- Carries a toy car's cab, which springs open through 92° about a cross axis hidden inside the rear body.
- Axis: x 91.6, z 67 (x rearward, z from the floor, y from the middle, cab shut).
- Cab side: two roof bosses, 7.2 mm across, face down at z 70 at (73.5, ±11), with ST2.2 screws from below. The cab ends at x 87.
- Body side: a blind bearing each side, 2.95 mm bore, y 12 to 14.6. It is a slot, open upward, that is fitted from below once the trunnion is in place; a rib of the body then shuts it from above. In front of it is a wall, x 88 to 89, with a window y 6.9 to 11.9, z 57.2 to 69. A notch beside the window, out to y 14.7 and z 65.3 to 68.6, lets the trunnion through from the front. Above the window the roof's fixed edge fills z 69 to 71.4.
- Worst load, with the cab open and pulled backward: 70 N on each bearing. Seen in the shut position, the bearing pushes the trunnion 62 N forward and 32 N up.
- Runs dry; 300,000 a year.

The fixed roof edge lies between the cab and the axis, so a straight arm would hit it on opening. Each arm is therefore a gooseneck: it dips through the window to z 57.6 and comes up behind the wall, and the roof's edge swings into the hollow of the bend.

I mould both necks, their 2.8 mm trunnions and a 1.6 mm screw plate as one piece in acetal, which runs dry against the body. The trunnion's load acts about 1.5 mm from the neck: 70 × 1.5 = 105 N mm, or 49 MPa.

The neck is 4.4 mm wide, all that the window allows with 0.3 mm each side, and about 3.5 mm deep at its bend. There 62 × 5.9 + 32 × 6.5 = 574 N mm gives some 65 MPa in a straight beam. The bend's inner radius is only 3.2 mm, which raises this to about 84 MPa on its inner face, and the direct push adds some 4 MPa there. Acetal yields at about 65 MPa, so the full load leaves no margin: it goes past yield on that face, may leave the neck bent, and must be tested. Ribs under the plate lead the neck's load past the screws. The mould parts through the trunnions and needs no slide.

CAD program (CadQuery, mm):

```python
"""Cab hinge. Two goosenecks with trunnions: the cab turns on a hinge that lies inside the rear body"""

import math
import cadquery as cq

CLEAR_D = 2.5
CAB_PIVOT = (91.6, 67)
TRUNNION_D, NECK_Y, TRUNNION_Y, NECK_DROP = 2.8, (7.2, 11.6), 14.4, 9.4
BRACKET_Z = 70
BRACKET_T = 1.6
BAR_SCREWS = [(73.5, -11), (73.5, 11)]


def both(half):
    """An outline that is symmetric about the car's middle, from its half in (x, y)."""
    return [*half, *((x, -y, *r) for x, y, *r in reversed(half) if y)]


def outline(corners):
    """A sketch through corners (u, v) or (u, v, radius)."""
    points = [c[:2] for c in corners]
    sketch = cq.Sketch().polygon(points + points[:1])
    for u, v, *radius in corners:
        if radius:
            corner = cq.selectors.NearestToPointSelector((u, v, 0))
            sketch = sketch.reset().vertices(corner).fillet(radius[0])
    return sketch.reset()


def neck_hollow():
    """The room inside a gooseneck, which the bulkhead's edge passes through."""
    x, z = CAB_PIVOT
    return [(x - 6.4, 72), (x - 1.55, 72), (x - 1.7, z - 5.6, 1.2), (x - 6.2, z - 5.6, 3.2)]


x, z = CAB_PIVOT
low = BRACKET_Z - BRACKET_T
y0, y1 = NECK_Y
plate = both([(69.8, 14.2, 3), (77, 14.2, 3), (82, y1 + 0.6, 3), (x - 6, y1 + 0.6)])
neck_side = [(x - 15.6, BRACKET_Z), (x - 15.6, low), (x - 10, z - 1.2), (x - 9.9, z - NECK_DROP, 7.6), (x + 2.05, z - NECK_DROP, 3.8),
             (x + 2.2, z + 1.6, 1.9), (x - 1.7, z + 1.6, 1.5), (x - 1.8, z - 1), (x - 6, z - 1), (x - 6, BRACKET_Z)]

# the neck's flanks are drafted both ways from the pivot's level
neck_section = (
    cq.Workplane("YZ", origin=(75, 0, 0))
    .polyline([(y0 + 0.15, 55), (y1 - 0.15, 55), (y1, z), (y1 - 0.06, 72), (y0 + 0.06, 72), (y0, z)])
    .close()
    .extrude(25)
)
neck = cq.Workplane("XZ").placeSketch(outline(neck_side)).extrude(13, both=True).intersect(neck_section)
hollow = cq.Workplane("XZ").placeSketch(outline(neck_hollow())).extrude(15, both=True)

# leads the neck's load past the screw
rib = (
    cq.Workplane("XZ", origin=(0, -(y0 - 0.2), 0))
    .polyline([(70.5, low), (74, low - 1.8), (x - 9, low - 2.8), (x - 9, low)])
    .close()
    .extrude(1.3)
)

# a trunnion with a lead-in at its end
lead_in = 0.35
trunnion = (
    cq.Workplane("XZ", origin=(x, -(y1 - 1), z))
    .circle(TRUNNION_D / 2)
    .extrude(TRUNNION_Y - lead_in - (y1 - 1))
    .faces("<Y")
    .workplane()
    .circle(TRUNNION_D / 2)
    .extrude(lead_in, taper=35)
)

# cores out the neck's root
core = (
    cq.Workplane("XY", origin=(x - 9.4, (y0 + y1) / 2, BRACKET_Z))
    .placeSketch(cq.Sketch().rect(3.6, y1 - y0 - 3).vertices().fillet(0.5).reset())
    .extrude(z + 0.2 - BRACKET_Z, taper=1)
)

window = (
    cq.Workplane("XY", origin=(77.6, 0, low))
    .rect(10, 11.2)
    .extrude(BRACKET_T)
    .edges("|Z")
    .fillet(1.5)
)
screw_holes = (
    cq.Workplane("XY", origin=(0, 0, low))
    .pushPoints(BAR_SCREWS)
    .circle(CLEAR_D / 2)
    .extrude(BRACKET_T)
)

result = (
    cq.Workplane("XY", origin=(0, 0, low))
    .placeSketch(outline(plate))
    .extrude(BRACKET_T)
    .union(neck)
    .union(neck.mirror("XZ"))
    .cut(hollow)
    .union(rib)
    .union(rib.mirror("XZ"))
    .union(trunnion)
    .union(trunnion.mirror("XZ"))
    .cut(core)
    .cut(core.mirror("XZ"))
    .cut(window)
    .cut(screw_holes)
)
```
